Where the encoder cable of a servo motor leaves its angle plug, it needs a seal and protection from a sharp bend at the wall.

- Cable: 5.5 mm round, straight through the wall, then free to hang.
- Plug wall: 2.2 mm thick, with a round hole of 7.2 mm on the cable's axis.
- Behind the wall: 9.2 mm clear across, and 5.8 mm deep before the plug's own cable clamp, which takes the pull.
- Fitting: pushed in by hand from outside, without glue or a nut; it must stay in as the cable moves.
- Surroundings: oil, water jets (IP65), warm motor nearby.
- Yearly need: 10,000.

One rubber sleeve can seal, snap in and soften the bend. It is pressed in NBR, which stands oil, and the soft barb strips out of the mould.

The seal is the neck in the wall. It is 7.4 mm outside with a 5.2 mm bore, so 1.1 mm of rubber is squeezed into the 0.85 mm between hole and cable, or 23%. That closes both leak paths at once.

A barb behind the wall is 8.6 mm across, 0.7 mm a side over the hole, and tapers to 6.8 mm so that it enters by hand. It is 2 mm long and stays clear of the clamp. Outside, a collar of the same 8.6 mm stops the sleeve.

From there it runs 11 mm along the cable and thins to 7.2 mm. The wall falls from 1.7 to 1 mm, so stiffness fades toward the tip and the cable bends gradually.

The part in CadQuery (millimetres):

```python
"""Strain relief."""

import cadquery as cq

BOX_WALL = 2.2
RELIEF_L = 11
RELIEF_ROOT_D = 8.6
RELIEF_TIP_D = 7.2
RELIEF_HOLE, RELIEF_NECK_D, RELIEF_BORE, BARB_L = 7.2, 7.4, 5.2, 2  # the neck is squeezed by 23% between hole and cable


def relief_corners(length):
    """A strain relief's barb, neck, collar and taper, as (radius, length out from the wall)."""
    root_r, neck_r, inner_end = RELIEF_ROOT_D / 2, RELIEF_NECK_D / 2, -BOX_WALL - BARB_L
    return [(RELIEF_BORE / 2, inner_end), (RELIEF_HOLE / 2 - 0.2, inner_end), (root_r, -BOX_WALL - 0.6), (root_r, -BOX_WALL), (neck_r, -BOX_WALL), (neck_r, 0),
            (root_r, 0), (root_r - 0.1, 3), (root_r - 0.4, 3), (RELIEF_TIP_D / 2, length), (RELIEF_BORE / 2, length)]


relief = (
    cq.Workplane("XZ")
    .polyline(relief_corners(RELIEF_L))
    .close()
    .revolve(360, (0, 0, 0), (0, 1, 0))
)

result = relief
```
